- Last moving segment of a worn extra finger, between its outer hinge and the fingertip cap. Two cords end here.
- Datum: middle of the front glue face; y forward, z to the back.
- Cap: 10.8 x 11.2 mm, glued in front, with 1.75 mm dowels, 5 mm long and half in each piece, at x ±2.6, z 0.
- Pin: 2.85 mm along x at y −12, z 0, fast in a fork with a gap of 6.2 mm, a web 4.5 mm behind the pin and cheeks reaching 4.2 mm past it.
- Swing: 0 to 70 degrees toward the palm, stopped at both ends.
- Tendon, 0.6 mm, 14 N in a grasp and 25 N at most; its knot is 2.6 mm wide and sits under the cap. The grasp asks 1 N at a pad 18.5 mm ahead of the pin.
- Elastic, 1 mm, 2 N: comes over the pin and must be easy to retension.
- Ten a year; sweat, hand-warm water.

Both cords have to end here in a piece about 11 mm wide. The tendon passes under a 5 mm boss round the pin, an arm of 2.8 mm. 14 N gives 39 N mm against the 18.5 that the pad needs, which leaves room for the elastic and friction. It then rises over a lip and leaves the glue face at z −2.9 through a way 1.2 mm wide, too narrow for its knot.

The elastic runs at z 3 through a 1.2 mm eye and comes up through a notch, open from above, to a neck just behind the cap. The neck is 2.2 mm long and 0.5 mm deep, and seats two turns of the cord. They can be untied and retied without opening the cap.

The tongue is 5.6 mm wide, with 0.3 mm of play each side. The piece is PLA, printed standing on its glue face, then drilled for the pin and through the eye.

The model, in build123d:

```python
"""End segment."""

from collections import namedtuple
from math import cos, radians, tan
from build123d import *

FAR = 40  # reach of cuts that run right through
Hinge = namedtuple("Hinge", "y z tongue tongue_reach cheek_reach top width swing boss head head_height")
KNUCKLE = Hinge(14.5, -2, 7, 5.2, 4.7, 7, 13.4, 85, 7, 5, 1)  # the hinge at the hand, not cut in this piece
MIDDLE = Hinge(44.5, 0, 6.8, 3.7, 6, 6.9, 13.8, 90, 6.6, 3.6, 0.6)
OUTER = Hinge(64.5, 0, 5.6, 4.5, 4.2, 6.1, 11.6, 70, 5, 3.6, 0.6)
PLAY = 0.3  # round and beside each tongue
STOP_ARM = 2.5  # the stop faces begin this far from the pin's level
SLOT_WIDTH, KNUCKLE_SLOT_WIDTH, SLOT_ROOF = 2, 1.4, 4.6  # cord slot in each tongue
EDGE = 0.3  # chamfer of seams, mouths and forks
RUNNING_HOLE_D = 3.05
DOWEL_HOLE_D = 2
DOWEL_DEPTH = 2.8
KNUCKLE_SEAT_D = 3.1
GLUE_PORT_D = 2
CORD_ARM, CHANNEL_D, EYE_D = 3, 2, 1.2
CORD_SHIFT = 1.9  # at the knuckle the tendon lies so far toward the hand and the elastic so far from it, so that they cross without touching
Lip = namedtuple("Lip", "level fall")
LIPS = {MIDDLE: Lip(-0.6, 24), OUTER: Lip(-0.3, 33)}
LIP_RADIUS = 2
FIRST_SEAM = 33
MIDDLE_SEAM = 55
CAP_SEAM = 76.5
CAP_WAIST = (CAP_SEAM, 10.8, 11.2, 3.6)
END_SKIN = [(59.5, 11.6, 12.5, 3.8), (69, 11.2, 11.8, 3.7), CAP_WAIST]
CROWN_CUT = 0.35  # the back is a flat that cuts so deep into the rounded section, and leaves a crease along each side
DOWEL_PITCH = {0: 8, FIRST_SEAM: 8, MIDDLE_SEAM: 6, CAP_SEAM: 5.2}
NECK_LENGTH, NECK_DEPTH, NECK_RAMP = 2.2, 0.5, 1  # seat of the elastic's two turns
FORWARD, BACKWARD = 1, -1


def skin(rows, seam, crown=CROWN_CUT):
    """The cross-sections of one piece."""
    sections = []
    for y, width, height, corner in rows:
        with BuildSketch(Plane.XZ.offset(seam - y)) as section:
            with Locations((0, crown / 2)):
                RectangleRounded(width, height + crown, corner)
            if crown:
                split(bisect_by=Plane.XZ.offset(-height / 2))
        sections.append(section.sketch.face())
    return sections


def side_plane(hinge, seam, way):
    """The middle plane at a pin: x runs to the end of the ear and y to the back of the hand."""
    return Plane((0, hinge.y - seam, hinge.z), x_dir=(0, way, 0), z_dir=(way, 0, 0))


def on_ear(radius, angle, along=0):
    """A point on the ear's round, turned toward the palm by angle and moved along the tangent there."""
    return Vector(radius, -along).rotate(Axis.Z, -angle)


def mitre(hinge, reach):
    """The two ends of the palm-side bevel that lets the bodies fold."""
    slope = tan(radians(90 - hinge.swing / 2))
    start = Vector(-reach, -hinge.cheek_reach * slope)
    return start, start + Vector(-hinge.top, -hinge.top * slope)


def tongue_profile(hinge, plane):
    """Square on the back, where it stops the straight digit; round below; then flat again, where it stops the curl."""
    reach, radius, top = hinge.tongue_reach, hinge.tongue_reach - PLAY, hinge.top - hinge.z - EDGE
    root = on_ear(reach, hinge.swing, FAR / 2)
    with BuildSketch(plane) as profile:
        with BuildLine():
            CenterArc((0, 0), radius, 0, -hinge.swing)
            Polyline(on_ear(radius, hinge.swing), on_ear(reach, hinge.swing, STOP_ARM), root, (root.X, top + hinge.top),
                     (reach - hinge.top, top + hinge.top), (reach, top), (reach, STOP_ARM), (radius, 0))
        make_face()
    return profile.sketch


def shoulder_profile(hinge, plane):
    """All that lies in front of a tongue's shoulders."""
    shoulder = hinge.cheek_reach + PLAY
    start, end = mitre(hinge, shoulder)
    with BuildSketch(plane) as profile:
        Polygon((-shoulder, FAR), start, end, (FAR, end.Y), (FAR, FAR), align=None)
    return profile.sketch


def slot_profile(hinge, plane):
    """The cords' room in a tongue: under its roof and round the boss. In the knuckle only the elastic passes here, and the tongue stays whole behind and below the boss."""
    with BuildSketch(plane) as profile:
        with Locations((-hinge.cheek_reach - PLAY, SLOT_ROOF - hinge.z)):
            Rectangle(FAR, FAR, align=(Align.MIN, Align.MAX))
        Circle(hinge.boss / 2, mode=Mode.SUBTRACT)
        if hinge is KNUCKLE:
            with Locations((0, hinge.boss / 2), (GLUE_PORT_D, 0)):
                Rectangle(FAR, FAR, align=Align.MAX, mode=Mode.SUBTRACT)
    return profile.sketch


def tongue_bore(hinge):
    return KNUCKLE_SEAT_D if hinge is KNUCKLE else RUNNING_HOLE_D


def cut_tongue(hinge, seam, way):
    plane = side_plane(hinge, seam, way)
    extrude(shoulder_profile(hinge, plane) - tongue_profile(hinge, plane), FAR, both=True, mode=Mode.SUBTRACT)
    for side in (-1, 1):
        extrude(shoulder_profile(hinge, plane.offset(side * hinge.tongue / 2)), FAR, side * plane.z_dir, mode=Mode.SUBTRACT)
    if hinge is KNUCKLE:  # not this piece: the knuckle's pin is fast in its tongue, so the edges of its seat stay square
        extrude(slot_profile(hinge, plane.offset(CORD_SHIFT)), KNUCKLE_SLOT_WIDTH / 2, both=True, mode=Mode.SUBTRACT)
        with Locations(plane):
            Hole(tongue_bore(hinge) / 2)
    else:
        extrude(slot_profile(hinge, plane), SLOT_WIDTH / 2, both=True, mode=Mode.SUBTRACT)
        with Locations(plane.offset(hinge.tongue / 2), plane.offset(-hinge.tongue / 2).reverse()):
            CounterSinkHole(tongue_bore(hinge) / 2, tongue_bore(hinge) / 2 + EDGE, hinge.tongue / 2, 90)


def seam_plane(way):
    """The glue face of a piece whose body lies that way."""
    return Plane((0, 0, 0), x_dir=(1, 0, 0), z_dir=(0, -way, 0))


def cut_dowel_holes(seam, way):
    with Locations(seam_plane(way)), GridLocations(DOWEL_PITCH[seam], 0, 2, 1):
        CounterSinkHole(DOWEL_HOLE_D / 2, DOWEL_HOLE_D / 2 + EDGE, DOWEL_DEPTH, 90)


def cut_channel(way, depth, diameter=CHANNEL_D, shift=0):
    """The elastic's way from the glue face."""
    with Locations(seam_plane(way).shift_origin((shift, 0, CORD_ARM))):
        Hole(diameter / 2, depth)


def mouth(hinge, way):
    """The tongue's shoulder, behind or ahead of a pin."""
    return hinge.y + way * (hinge.cheek_reach + PLAY)


def lip_centre(hinge):
    return Vector(mouth(hinge, FORWARD) + LIP_RADIUS, LIPS[hinge].level - LIP_RADIUS)


def floor_level(hinge, y):
    """Of the tendon's way at y, beyond that hinge's lip."""
    centre, fall = lip_centre(hinge), radians(LIPS[hinge].fall)
    return centre.Y + LIP_RADIUS / cos(fall) - (y - centre.X) * tan(fall)


def lip_room(hinge, end, seam):
    """The tendon's way from a tongue's shoulder, over the lip and down to the end of the segment."""
    centre, lip = lip_centre(hinge), LIPS[hinge]
    rear, room = mouth(hinge, FORWARD) - EDGE, EYE_D / cos(radians(lip.fall))
    with BuildSketch(Plane.YZ.shift_origin((0, -seam, 0))) as profile:
        with BuildLine():
            crown = CenterArc(centre, LIP_RADIUS, 180, -90 - lip.fall)
            Polyline(crown @ 1, (end, floor_level(hinge, end)), (end, floor_level(hinge, end) + room), (centre.X, floor_level(hinge, centre.X) + room),
                     (rear, floor_level(hinge, centre.X) + room), (rear, centre.Y), crown @ 0)
        make_face()
    return profile.sketch


def to_shoulder(hinge, seam):
    return abs(hinge.y - seam) - hinge.cheek_reach - PLAY


def neck_section(y, grow):
    """The neck's section at y behind the cap, larger all round by grow."""
    return (CAP_SEAM - y, *(size + 2 * (grow - NECK_DEPTH) for size in CAP_WAIST[1:3]), CAP_WAIST[3] + grow - NECK_DEPTH)


with BuildPart() as end:
    loft(skin(END_SKIN, CAP_SEAM))
    neck = [neck_section(0, 0), neck_section(NECK_LENGTH, 0), neck_section(NECK_LENGTH + NECK_RAMP, NECK_RAMP), neck_section(FAR, NECK_RAMP)]
    loft(skin(neck, CAP_SEAM, crown=0), ruled=True, mode=Mode.INTERSECT)
    cut_tongue(OUTER, CAP_SEAM, BACKWARD)
    cut_channel(BACKWARD, to_shoulder(OUTER, CAP_SEAM), EYE_D)
    extrude(lip_room(OUTER, CAP_SEAM + 1, CAP_SEAM), EYE_D / 2, both=True, mode=Mode.SUBTRACT)
    with Locations((0, 0, CORD_ARM - CHANNEL_D / 2)):  # notch that lets the elastic out to the neck, open from above for restringing
        Box(CHANNEL_D, NECK_LENGTH, FAR, align=(Align.CENTER, Align.MAX, Align.MIN), mode=Mode.SUBTRACT)
    cut_dowel_holes(CAP_SEAM, BACKWARD)

result = end.part
```
